- Divides the two oil chambers of a hydraulic cylinder and drives its rod both ways. Datum z = 0 is the rod's shoulder; the rod leaves towards +z.
- Rod: 22 f7 above z = 0, with a 2 mm lead-in; 15.95 mm seat below, and an M16 x 1.5 thread from z = -16 to -41.
- Lock nut: 19.1 mm high, 34 kN of clamping force.
- Barrel: 38.1 H8 bore. At the ends of travel, only z = -18 to 6.3 still lies in the honed bore, and port holes begin below -17 and above 9.
- Gland: a 30 mm nose stops this part at z = 8.
- 207 bar on either side, surges of 310. Creep past it must be very small.
- Mineral oil, -20 to 80 °C.
- 2,000 a year.

Leakage has two paths, round the outside and along the rod. I turn the part from C45 bar and cut the bore, recess and grooves in one chucking, so that they run true.

Outside, a 3.2 mm groove at mid-length takes a slide ring over an O-ring, which seals both ways. The body is 37.6 mm, 0.25 mm a side off the bore, and runs on two wear rings. All three grooves lie between z = -15.6 and 5.6, so no ring leaves the honed bore or reaches a port.

Inside, a 22 H7 recess, 8 mm deep, takes the rod's full diameter and holds a 2 mm O-ring, which clears the 16 mm thread as the piston slides on. It has no back-up ring, so I rely on 90 Shore rubber and at most 0.03 mm of gap a side when centred.

The part is 26 mm long and ends at z = -18, 2 mm past the thread's start, so the nut clamps it fully.

The model, in CadQuery:

```python
"""Piston. Here z = 0 is the end under the lock nut; the rod's shoulder, the brief's datum, lies at z = 18."""

import cadquery as cq

BORE = 38.1  # honed to H8 after welding
EDGE = 0.5  # broken edges
PISTON_D, PISTON_L = 37.6, 26
SLIDE_D, SLIDE_W = 30.6, 3.2  # groove of ISO 7425-1 section
WEAR_T, WEAR_W, WEAR_LAND = 1.6, 6.6, 2.4  # grooves for 1/4 x 1/16 in wear rings
RECESS_L = 8  # bored H7 for the rod's full f7 diameter (0.02 to 0.06 of play); the O-ring never meets the thread
INNER_D, INNER_W, INNER_LAND = 25.2, 2.65, 2.5  # groove for that O-ring
ROD_D = 22
STUD_D = 16
WEAR_D = BORE - 2 * WEAR_T
WEAR_Z = (WEAR_LAND, PISTON_L - WEAR_LAND - WEAR_W)


def ring(d0, d1, z, width):
    return cq.Workplane("XY", origin=(0, 0, z)).circle(d1 / 2).circle(d0 / 2).extrude(width)


def disc(d, z, length):
    return cq.Workplane("XY", origin=(0, 0, z)).circle(d / 2).extrude(length)


def recess_corner(edge):
    """Whether a round edge is the inner corner at the floor of the rod's recess."""
    return abs(2 * edge.radius() - ROD_D) < 0.01 and abs(edge.Center().z - (PISTON_L - RECESS_L)) < 0.01


piston = (
    ring(STUD_D, PISTON_D, 0, PISTON_L)
    .cut(disc(ROD_D, PISTON_L - RECESS_L, RECESS_L))
    .edges("%CIRCLE")
    .filter(lambda e: not recess_corner(e))
    .chamfer(EDGE)
    .cut(ring(SLIDE_D, PISTON_D, (PISTON_L - SLIDE_W) / 2, SLIDE_W))
)
for z in WEAR_Z:
    piston = piston.cut(ring(WEAR_D, PISTON_D, z, WEAR_W))
piston = piston.cut(disc(INNER_D, PISTON_L - INNER_LAND - INNER_W, INNER_W))

result = piston
```
